Each end of a round turntable deck, where carts drive on, needs a closing rim that also ties the ends of the girders together; two per deck make 120 a year. Heights run down from the deck plate's underside and widths from the deck's centre line: girder webs end on a radius of 1,465.4 mm and reach 272 mm down, their flanges 288 mm; rail channels 155 mm wide, centred at 743 mm each side, must stay open to a depth of 130.5 mm; the neighbouring side rims, 1,475 mm in outside radius and 310 mm deep, start at the channels' outer edges. A cart wheel puts 61 kN on each rail end, and fitters pass underneath, so nothing may hang below 330 mm.

The rim must let two rails through and still hold up their ends. I let it run on below both channels, where 179.5 mm of its height remains to be welded to the channel floor and the girder's flange.

The joint to each side rim falls at the channel's outer edge. The opening then isn't a window but a step cut from the strip's upper corner, 130.5 mm deep and about 7 degrees long. The whole strip spans 68 degrees.

S235 plate, 9.5 mm thick, fills the ring from the girder ends to 1,475 mm with 0.1 mm to spare for fitting. A depth of 310 mm matches the side rims and covers the flanges by 22 mm, which leaves a corner for the weld.

The strip is laser cut flat, steps included, then rolled to radius. It is painted after welding.

The model, in build123d:

```python
"""End skirt. z = 0 is its lower edge, 310 mm below the deck plate's underside, and z points up.
The z axis is the deck's axis; the strip starts at +x, so the deck's centre line crosses its middle, 34 degrees on."""

import math
from build123d import *

T10 = 9.53
RAIL_H = 38.1
SOLE_T = 38.1
TRACK_Z = SOLE_T + RAIL_H
DECK_Z = TRACK_Z + 750
PLATE_Z = DECK_Z - T10
SKIRT_R, SKIRT_H = 1475, 310
CHANNEL_X, CHANNEL_W, CHANNEL_DEPTH = 743, 155, 140
CHANNEL_IN, CHANNEL_OUT = CHANNEL_X - CHANNEL_W / 2, CHANNEL_X + CHANNEL_W / 2
FLOOR_Z = DECK_Z - CHANNEL_DEPTH
WALL_H = PLATE_Z - FLOOR_Z


def chamfered(profile):
    """The corners of a closed profile; a third number on a point is its chamfer."""
    points = []
    for before, here, after in zip(profile[-1:] + profile[:-1], profile, profile[1:] + profile[:1]):
        if len(here) == 2:
            points.append(here)
            continue
        for other in (before, after):
            share = here[2] / math.dist(here[:2], other[:2])
            points.append((here[0] + (other[0] - here[0]) * share, here[1] + (other[1] - here[1]) * share))
    return points


def half_section(profile, plane=Plane.XZ):
    """The sketch of a round piece from its (radius, z) corners."""
    with BuildSketch(plane) as sketch:
        with BuildLine():
            Polyline(chamfered(profile), close=True)
        make_face()
    return sketch.sketch


def band(inner_r, outer_r, z0, z1):
    return half_section([(inner_r, z0), (outer_r, z0), (outer_r, z1), (inner_r, z1)])


NOTCH_NEAR = math.degrees(math.asin(CHANNEL_IN / SKIRT_R))
NOTCH_FAR = math.degrees(math.asin(CHANNEL_OUT / (SKIRT_R - T10)))
END_ARC = 2 * NOTCH_FAR

with BuildPart() as skirt:
    revolve(band(SKIRT_R - T10, SKIRT_R, 0, SKIRT_H - WALL_H), Axis.Z, END_ARC)
    revolve(band(SKIRT_R - T10, SKIRT_R, SKIRT_H - WALL_H, SKIRT_H).rotate(Axis.Z, NOTCH_FAR - NOTCH_NEAR), Axis.Z, 2 * NOTCH_NEAR)

result = skirt.part
```
